When a cable is earthed, a copper bar swings edge-first into a sprung contact on each of three phases. This part is the outer of two nested contact clips that grip the bar.

Datum: the face of the copper bracket that it is screwed to; mm.

- Bar: 5 thick, 40 wide, edges rounded to 2. Fully home, its leading edge stands 15 from the bracket.
- Inner clip: 20.7 wide over its legs, lying on this part's floor. It touches the bar at 23.5 and reaches to 28.
- Bracket: 44 wide, with a slot for one M6 screw in the middle. In it both clips can be shifted 1.5 each way, square to the bar's faces.
- Current: half the phase's fault, so 10 kA for 2 s and 25 kA peak. The grip must survive the heat.
- The bar arrives at spring speed and may be slightly off centre.
- Both faces of the bar must be touched, at several points that follow it independently.
- 1,000 operations, dust and occasional condensation.
- 3,600 a year.

The clip has to be conductor and spring at once, and still be a spring after a fault. CuCr1Zr does this. The fingers total 4 x 16 x 1.5 = 96 mm², so 10 kA is 104 A/mm². I estimate 220 °C after 2 s, to be tested; hard-drawn copper would begin to soften there.

It is a U of 1.5 mm sheet, 34 mm wide, laser cut, bent and silver plated. A 2 mm slit splits each leg into two fingers, giving four contacts that move separately. The slit stops 7 mm above the bracket, so the root stays whole.

The legs stand 22.5 mm apart inside, which clears the inner clip, then lean in to touch the bar at 35 mm, the middle of its width. Unloaded, the gap is 3.6 mm, so a 5 mm bar spreads each side by 0.7 mm. Beyond it the tips flare to a mouth of about 11.6 mm, which catches a bar up to 3 mm off centre. That only leads it in: more than 0.7 mm off centre, the bar no longer touches the fingers on one side, and at 3 mm it would spread the others by 3.7 mm and bend them for good. So the clips are centred on the bar in the bracket's slot, with the bar home, before the screw is tightened.

Current runs the same way in both legs, so a fault draws them together onto the bar.

The model, in CadQuery:

```python
"""Earthing jaw."""

import math
import cadquery as cq

Z = cq.Vector(0, 0, 1)
SIDES = (-1, 1)

EARTH_BAR = (466, 40, 5)
JAW_BACK = 35
JAW_T = 1.5
JAW_ROOT = 5
JAW_WIDTH = 34
JAW_SLOPE = 35
JAW_BEND = 4
JAW_SLIT = 2
JAW_LEAVES = {"Earthing jaw": (0, 12, 35, 7, 0.7), "Inner jaw": (JAW_T, 9.6, 23.5, 4, 0.3)}  # floor, half width, contact line, lead-in, preload


def strip(points, thickness, width):
    """A bent strip along its middle line in (y, z); the inside radius is a third number, or one thickness."""
    ways = [(cq.Vector(*b[:2]) - cq.Vector(*a[:2])).normalized() for a, b in zip(points, points[1:])]
    edges = {-1: [], 1: []}
    bends = []
    for p, before, after in zip(points, ways[:1] + ways, ways + ways[-1:]):
        mitre = Z.cross(before + after) * (1 / (1 + before.dot(after)))
        turn = before.cross(after).z
        for s in SIDES:
            corner = cq.Vector(*p[:2]) + mitre * (s * thickness / 2)
            edges[s].append((corner.x, corner.y))
            if abs(turn) > 1e-6:
                radius = (p[2] if len(p) > 2 else thickness) + thickness * (s * turn < 0)
                bends.append((corner.x, corner.y, radius))

    body = cq.Workplane("YZ").polyline(edges[-1] + edges[1][::-1]).close().extrude(width / 2, both=True)
    for y, z, radius in bends:
        body = body.edges("|X").edges(cq.selectors.NearestToPointSelector((0, y, z))).fillet(radius)
    return body


name = "Earthing jaw"

floor, half, contact, lead_in, preload = JAW_LEAVES[name]
slope = math.radians(JAW_SLOPE)
apex = EARTH_BAR[2] / 2 + JAW_T / 2 - preload - (JAW_BEND + JAW_T / 2) * (1 / math.cos(slope) - 1)
leg = [
    (half, floor + JAW_T / 2, 2.5),
    (half, contact - (half - apex) / math.tan(slope), JAW_BEND),
    (apex, contact, JAW_BEND),
    (apex + lead_in * math.tan(slope), contact + lead_in),
]
jaw = strip([(-p[0], *p[1:]) for p in leg[::-1]] + leg, JAW_T, JAW_WIDTH)

slit_bottom, slit_top = JAW_ROOT + 3, 2 * JAW_BACK
slit = (
    cq.Workplane("XZ")
    .center(0, (slit_bottom + slit_top) / 2)
    .slot2D(slit_top - slit_bottom + JAW_SLIT, JAW_SLIT, 90)
    .extrude(2 * half, both=True)
)
hole = cq.Workplane("XY", origin=(0, 0, floor)).circle(6.6 / 2).extrude(JAW_T)

result = jaw.cut(slit).cut(hole)
```
